A four-pole breaker hooks over the top edge of a 35 mm rail, and two of these sliding catches hold its lower side: they must give way when it is pressed on, and a screwdriver must pull them free. Measured down from the rail's centre line and back from its front face, the rail's 1 mm lip ends 17.5 mm down, and the nylon case guides the catch in a tunnel 8.3 mm wide whose rear wall is 3.9 mm back and whose front wall is 1.1 mm back near the rail, 0 mm between 19.3 and 26.5 mm down, and 2.6 mm from there to its mouth at 38.5 mm. A 2.5 mm spring, 7.5 mm long when fitted, pushes the catch up from a seat 31.5 mm down; a finger on the toggle pushes with about 25 N, 70 mm in front of the rail; 18,000 a year.

Acetal slides on nylon without grease, and 18,000 a year justify a mould.

The nose reaches 2.1 mm behind the rail's lip. A block 4.7 mm long slides in the 7.2 mm widening of the tunnel, which gives 2.5 mm of travel: 0.4 mm more than the nose needs to come free. The nose's rear side has a 40 degree bevel, so the lip pushes the latch back as the breaker is pressed on.

A push on the toggle levers the breaker off the rail with 25 N x 70 / 35 = 50 N, so 25 N on each latch. At the lip the nose is 8 x 2.2 mm, and 25 N / 18 mm² is only 1.4 MPa of shear.

The tail is 1.1 mm thick and ends 3.5 mm outside the case in a hook that points forward. The 2.3 mm gap between hook and case takes a screwdriver's blade. Both sides of the block are hollowed to a 1.2 mm web, since a solid lump would sink in moulding.

CAD program (OpenSCAD, mm):

```openscad
// Rail latch. The rail's lip pushes it back by its bevel; a screwdriver pulls it by the hook on its tail.

$fn = 96;
eps = 0.01;

EDGE_BREAK = 0.3;
RAIL_W = 35;
FOOT_SLOT = 1.2;
CASE_RIB = 1.2;
LATCH_W = 8;
LATCH_X = [-42, -24, -19.3];  // rail latch: tail, spring seat, stop
LATCH_Y = [-3.8, -2.7];  // underside and top of its tail
LATCH_REACH = 2.1;  // behind the lip of the IEC 60715 rail
LATCH_TRAVEL = 2.5;
DRAFT = 0.5;
SIDES = [-1, 1];

tail = LATCH_X[0];
seat = LATCH_X[1];
stop = LATCH_X[2];
under = LATCH_Y[0];
over = LATCH_Y[1];
top = -0.1;
tip = LATCH_REACH - RAIL_W / 2;

// Extrudes a convex outline from the first height to the second, narrowing by the draft; a negative draft widens it.
module prism(zs, draft = 0) {
    rise = abs(zs[1] - zs[0]);
    translate([0, 0, zs[0]])
        mirror([0, 0, zs[1] < zs[0] ? 1 : 0])
            hull() {
                linear_extrude(eps) children();
                translate([0, 0, rise - eps])
                    linear_extrude(eps) offset(r = -rise * tan(draft)) children();
            }
}

// Outline of the latch, with its bevel at the tip.
module side() {
    hull() {
        offset(r = EDGE_BREAK) offset(delta = -EDGE_BREAK)
            polygon([[tail, under], [tip - LATCH_TRAVEL, under], [tip, -FOOT_SLOT - 0.5], [tip, top], [tail, top]]);
        // the corners at the tip stay sharp
        polygon([[tip, -FOOT_SLOT - 0.5], [tip, top], [stop, top]]);
    }
}

// Room for the spring, between the hook and the seat.
module spring_room() {
    hull() {
        translate([tail + CASE_RIB + EDGE_BREAK, over + EDGE_BREAK]) circle(EDGE_BREAK);
        polygon([[seat, over], [seat, 1], [tail + CASE_RIB, 1]]);
    }
}

// Step above the tip, up to the stop.
module step() {
    translate([stop, -FOOT_SLOT]) square([tip - stop + 1, FOOT_SLOT + 1]);
}

module pocket(r = 0.5) {
    offset(r = r) offset(delta = -r)
        translate([seat + CASE_RIB, over])
            square([stop - seat - 2 * CASE_RIB, -CASE_RIB - over]);
}

difference() {
    for (end = SIDES)
        prism([0, end * LATCH_W / 2], DRAFT) side();
    for (end = SIDES) {
        prism([0, end * (LATCH_W / 2 + eps)], -DRAFT) spring_room();
        prism([0, end * (LATCH_W / 2 + eps)], -DRAFT) step();
        prism([end * (LATCH_W / 2 + eps), end * CASE_RIB / 2], DRAFT) pocket();
    }
}
```
